- The cap closes the outer end of a track sprocket's shaft and clamps the parts on it: sprocket, spacer and bearing inner ring.
- Datum: outer face of the 6005 bearing. Its inner ring measures 25 mm inside and 32 mm outside; the outer ring stands still.
- The shaft ends 0.5 mm inside the datum and has a central M6 thread.
- The cap turns in a 44 mm window in a fixed plate. The plate's outside lies 2 mm beyond the datum.
- It is the widest point of a machine that passes through doorways: stay within 8 mm of the datum, with nothing to snag, screw included.
- Exposed to rain and knocks.
- Yearly need: 1,200.

Only the bearing's inner ring may be touched. A raised land of 31 mm diameter and 1 mm height presses on it, and the rest of the cap stands clear of the fixed outer ring. Because the shaft stops 0.5 mm short, the screw's force goes into the stack and not into the shaft's end.

Outside the land the cap is 40 mm across. That covers most of the bearing and leaves 2 mm all round in the window. It is 5 mm thick in all, enough to sink an M6 countersunk head flush, so the screw can't catch a door frame. The cap's own rim stands 3 mm proud of the plate, and a 0.5 mm chamfer would leave 2.5 mm of that as a square edge. So the chamfer is 3 mm at 45°, which brings the square edge down level with the plate's outside.

It is turned from free-cutting bar, drilled and parted off, then countersunk from the other side. Zinc plating handles the rain.

The part in CadQuery (millimetres):

```python
"""Hub cap."""

import cadquery as cq

CLEAR = {3: 3.4, 4: 4.5, 5: 5.5, 6: 6.6, 8: 9, 10: 11.5}
SINK = {4: 9, 5: 11.3, 6: 13.5, 8: 18, 10: 22.4}  # heads of ISO 10642
CAP_D = 40
CAP_T = 5
CAP_EDGE = 3  # the chamfer takes in all of the rim that stands proud of the plate
SHIM_D = 31

result = (
    cq.Workplane("XZ")
    .polyline([
        (0, 0),
        (SHIM_D / 2, 0),
        (SHIM_D / 2, 1),
        (CAP_D / 2, 1),
        (CAP_D / 2, CAP_T - CAP_EDGE),
        (CAP_D / 2 - CAP_EDGE, CAP_T),
        (0, CAP_T),
    ])
    .close()
    .revolve(360, (0, 0, 0), (0, 1, 0))
    .faces(">Z")
    .workplane(origin=(0, 0, CAP_T))
    .cskHole(CLEAR[6], SINK[6], 90)
)
```
